- One of a pair of folding handles on top of a wafer cassette, lifted together by one gloved hand; room for three fingers.
- Turns on a 2.4 mm steel rod held between two flanges whose inner faces are 77 mm apart.
- From the rod's axis: the floor is 3.25 mm below and the flange tops 3.25 mm above. Folded flat outward, the handle must stay below those tops.
- The other handle's rod is parallel, 31 mm away. Raised, the two grips meet over the middle.
- Outward from the rod there is 86 mm of free floor.
- Worst lift: 78 N at the grip.
- 0 to 80 °C, deionised water, alcohol wipes.
- 12,000 a year, the same piece for both sides.

The 6.5 mm between floor and flange tops sets the thickness: 6 mm, with round eyes that clear the floor by 0.25 mm and the tops by as much. The U is 72.5 mm wide, leaving 60.5 mm between its legs for three fingers. One leg is longer, so the grip slopes 4.7°.

At 12,000 a year a mould pays, and glass-filled nylon stands the water and wipes. A solid bar would cool unevenly, so pockets 2.3 mm deep in both faces leave edge walls of 1.2 mm and a 1.4 mm web, with small cross ribs. The grip sees 78 × 66.5 / 8 = 650 N·mm, about 20 MPa.

The mould parts on the middle plane, with one degree of draft each way. That makes both faces alike, so the piece turned over serves the other side. The eyes stay solid around 2.6 mm bores, which side cores form, and turn freely on the rod.

The model, in FreeCAD:

```python
"""Handle. The eyes lie on the x axis. Both faces are alike, so one moulding serves both sides."""

from math import copysign, radians, tan
import FreeCAD as App
import Part
from FreeCAD import Vector

HANDLE_W, HANDLE_T, REACH, GRIP_SLOPE = 72.5, 6, 41.5, 4.7
LEG_W, GRIP_W, OUTER_R, INNER_R = 6, 6.5, 8, 2
WALL, POCKET_DEPTH, GRIP_RIB_X, LEG_RIB_Y, DRAFT = 1.2, 2.3, 11.5, 23, 1
POCKET_START, POCKET_CORNER_R, POCKET_FLOOR_R = 1.5, 0.5, 0.4
EYE_D = 2.6


def rounded_wire(corners, inset, z):
    """Closed wire round anticlockwise (x, y, radius) corners, drawn in by inset."""
    points = [Vector(x, y, z) for x, y, _ in corners]
    bends = []
    for i, (_, _, radius) in enumerate(corners):
        u = (points[i] - points[i - 1]).normalize()
        v = (points[(i + 1) % len(points)] - points[i]).normalize()
        turn = u.cross(v).z
        corner = points[i] + (v - u) * (inset / turn)
        if radius:
            radius -= copysign(inset, turn)
            setback = radius * tan(u.getAngle(v) / 2)
            centre = corner + (v - u) * (radius / abs(turn))
            middle = centre - (v - u).normalize() * radius
            bends.append((corner - u * setback, middle, corner + v * setback))
        else:
            bends.append((corner,))
    edges = []
    for i, bend in enumerate(bends):
        if len(bend) == 3:
            edges.append(Part.Arc(*bend).toShape())
        edges.append(Part.LineSegment(bend[-1], bends[(i + 1) % len(bends)][0]).toShape())
    return Part.Wire(edges)


def drafted(corners, z, height):
    """Solid that rises from z and narrows by the draft."""
    inset = height * tan(radians(DRAFT))
    return Part.makeLoft([rounded_wire(corners, 0, z), rounded_wire(corners, inset, z + height)], True, True)


def grip_y(reach, x):
    """Height of a sloping grip edge at x."""
    return reach - x * tan(radians(GRIP_SLOPE))


# pockets between the walls and ribs
outer, inner = HANDLE_W / 2 - WALL, HANDLE_W / 2 - LEG_W + WALL
top, bottom = REACH - WALL, REACH - GRIP_W + WALL
r = POCKET_CORNER_R
x = GRIP_RIB_X - WALL / 2
cells = [[(-x, grip_y(bottom, -x), r), (x, grip_y(bottom, x), r),
          (x, grip_y(top, x), r), (-x, grip_y(top, -x), r)]]
for side in (-1, 1):
    x_out, x_in, x_rib = side * outer, side * inner, side * (GRIP_RIB_X + WALL / 2)
    y_low, y_high = LEG_RIB_Y - WALL / 2, LEG_RIB_Y + WALL / 2
    leg = [(x_in, POCKET_START, r), (x_out, POCKET_START, r), (x_out, y_low, r), (x_in, y_low, r)]
    bend = [(x_in, y_high, r), (x_out, y_high, r),
            (x_out, grip_y(top, x_out), OUTER_R - WALL),
            (x_rib, grip_y(top, x_rib), r), (x_rib, grip_y(bottom, x_rib), r),
            (x_in, grip_y(bottom, x_in), INNER_R + WALL)]
    cells += [leg[::side], bend[::side]]

eye_ends = Part.makeCylinder(HANDLE_T / 2, HANDLE_W, Vector(-HANDLE_W / 2, 0, 0), Vector(1, 0, 0))
floor_z = POCKET_DEPTH - HANDLE_T / 2
cores = []
for cell in cells:
    core = drafted(cell, -HANDLE_T / 2, POCKET_DEPTH)
    floor_edges = [e for e in core.Edges if e.CenterOfMass.z > floor_z - 0.01]
    core = core.makeFillet(POCKET_FLOOR_R, floor_edges)
    core = core.cut(eye_ends)
    cores += [core, core.mirror(Vector(0, 0, 0), Vector(0, 0, 1))]

# the U of legs and grip
outer, inner = HANDLE_W / 2, HANDLE_W / 2 - LEG_W
outline = [(-outer, -HANDLE_T, 0), (-inner, -HANDLE_T, 0),
           (-inner, grip_y(REACH - GRIP_W, -inner), INNER_R),
           (inner, grip_y(REACH - GRIP_W, inner), INNER_R),
           (inner, -HANDLE_T, 0), (outer, -HANDLE_T, 0),
           (outer, grip_y(REACH, outer), OUTER_R),
           (-outer, grip_y(REACH, -outer), OUTER_R)]
half = drafted(outline, 0, HANDLE_T / 2)
handle = half.fuse(half.mirror(Vector(0, 0, 0), Vector(0, 0, 1))).removeSplitter()
handle = handle.cut(cores)

# round eyes
upper = Vector(-HANDLE_W, 0, HANDLE_T / 2)
lower = Vector(-HANDLE_W, 0, -HANDLE_T / 2)
eye_arc = Part.Arc(upper, Vector(-HANDLE_W, -HANDLE_T / 2, 0), lower).toShape()
sides = Part.makePolygon([lower, lower + Vector(0, 2 * REACH, 0), upper + Vector(0, 2 * REACH, 0), upper])
envelope = Part.Face(Part.Wire([eye_arc] + sides.Edges)).extrude(Vector(2 * HANDLE_W, 0, 0))
handle = handle.common(envelope)
handle = handle.cut(Part.makeCylinder(EYE_D / 2, 2 * HANDLE_W, Vector(-HANDLE_W, 0, 0), Vector(1, 0, 0)))

result = handle.removeSplitter()
Part.show(result)
```
